Each end of a bench instrument's case is finished by a frame that joins the body to a flat end panel; 600 are needed a year. Measured from the centre of the body's section, the body is 180 x 62 mm outside with 4.7 mm corners, in 1.2 mm sheet. The panel is 177.2 x 59.2 mm, 2 mm thick, with 3.5 mm corners, and its inner face lies 2 mm beyond the end of the metal floor. Two M3 screws at x = ±85.5, 19.8 mm below centre, clamp the panel to the floor; their force must not relax, and they must connect panel and floor electrically. A 163 mm wide circuit board with its sockets, and a fan above them, pass through, from 26.2 mm below centre to 23.3 mm above. Controls stand 4.5 mm out of the panel and need shelter from knocks. The table is 34.8 mm below centre.

The shape has a socket on each side of a thin flange, which suits a two-plate mould, and 600 a year can carry one. ABS is tough enough for an outer edge. The part is symmetrical left to right, so the same moulding serves either end.

The 2 mm flange fills the space between floor and panel. Its 165 x 55 mm window clears the board. At each screw a small ear carries a 4.96 mm hole for a 5 mm metal spacer, pressed in, so that the clamping force and the earth path run through metal and not through plastic that creeps.

The rim stands 7 mm beyond the panel's face, 2.5 mm past the controls. Panel and body each have 0.3 mm of play. A rib 168 mm long and 4 mm high holds the top sheet from inside. Inner faces have 1.5° of draft both ways from the flange, the outside 4°, and there are no undercuts.

CAD program (CadQuery, mm):

```python
"""Bezel."""

from math import radians, tan
import cadquery as cq

WIDTH = 185
HEIGHT = 67
CORNER_R = 7.2
FLOOR_GAP = 1.3
MID_Z = FLOOR_GAP + HEIGHT / 2
BEZEL_D, BEZEL_TAPER, BEZEL_EDGE_R, ROOT_R, DRAFT, PLAY = 16, 4, 0.5, 0.2, 1.5, 0.3
WINDOW_W, WINDOW_H, WINDOW_R, FLANGE_T = 165, 55, 4, 2  # flange behind the panel
RIB_L, RIB_T, RIB_H, LEAD_IN = 168, 1.6, 4, 0.6  # steadies the cover's top
SPACER_D, SPACER_GRIP, EAR_D = 5, 0.04, 7.6  # metal through the flange: it bears the screw's clamp and earths the panel
PANEL_W, PANEL_H, PANEL_R, PANEL_T, PANEL_Y = 177.2, 59.2, 3.5, 2, 7
INSIDE_Y = PANEL_Y + PANEL_T
SCREW_X = 85.5
SCREW_Z = 15
BODY_W = 180
BODY_H = 62
COVER_T = 1.2
COVER_R = 3.5


def rounded_rect(width, height, radius, play=0):
    return (
        cq.Sketch()
        .rect(width + 2 * play, height + 2 * play)
        .vertices()
        .fillet(radius + play)
        .reset()
    )


seat_z = BEZEL_D - INSIDE_Y
flange_z = seat_z - FLANGE_T
flange = cq.Workplane("XY", origin=(0, 0, flange_z))

bezel = (
    cq.Workplane("XY")
    .placeSketch(rounded_rect(WIDTH, HEIGHT, CORNER_R))
    .extrude(BEZEL_D, taper=BEZEL_TAPER)
)

# recess for the panel
recess = (
    cq.Workplane("XY", origin=(0, 0, BEZEL_D))
    .placeSketch(rounded_rect(PANEL_W, PANEL_H, PANEL_R, PLAY + INSIDE_Y * tan(radians(DRAFT))))
    .extrude(-INSIDE_Y, taper=DRAFT)
)
bezel = bezel.cut(recess).faces(">Z").edges().fillet(BEZEL_EDGE_R)

# sleeve round cover and base
sleeve = (
    cq.Workplane("XY")
    .placeSketch(rounded_rect(BODY_W, BODY_H, COVER_R + COVER_T, PLAY + flange_z * tan(radians(DRAFT))))
    .extrude(flange_z, taper=DRAFT)
)
bezel = bezel.cut(sleeve)
mouth = bezel.faces("<Z").val().innerWires()[0]
bezel = bezel.newObject(mouth.Edges()).chamfer(LEAD_IN)

for z in (seat_z, flange_z):
    bezel = bezel.edges(
        cq.selectors.BoxSelector((-WIDTH, -HEIGHT, z - 0.1), (WIDTH, HEIGHT, z + 0.1))
    ).fillet(ROOT_R)

screw_y = SCREW_Z - MID_Z
window = (
    rounded_rect(WINDOW_W, WINDOW_H, WINDOW_R)
    .push([(-SCREW_X, screw_y), (SCREW_X, screw_y)])
    .circle(EAR_D / 2, mode="s")
    .circle((SPACER_D - SPACER_GRIP) / 2)
    .reset()
)
bezel = bezel.cut(flange.placeSketch(window).extrude(FLANGE_T))

rib_y = BODY_H / 2 - COVER_T - PLAY - RIB_T / 2
rib = (
    flange.center(0, rib_y)
    .rect(RIB_L, RIB_T)
    .extrude(-RIB_H, taper=DRAFT)
    .faces("<Z")
    .edges(">Y")
    .chamfer(LEAD_IN)
)
root = cq.selectors.BoxSelector(
    (-RIB_L / 2 - 0.1, rib_y - RIB_T / 2 - 0.1, flange_z - 0.1),
    (RIB_L / 2 + 0.1, rib_y + RIB_T / 2 + 0.1, flange_z + 0.1),
)
bezel = bezel.union(rib).edges(root).fillet(ROOT_R)

result = bezel
```
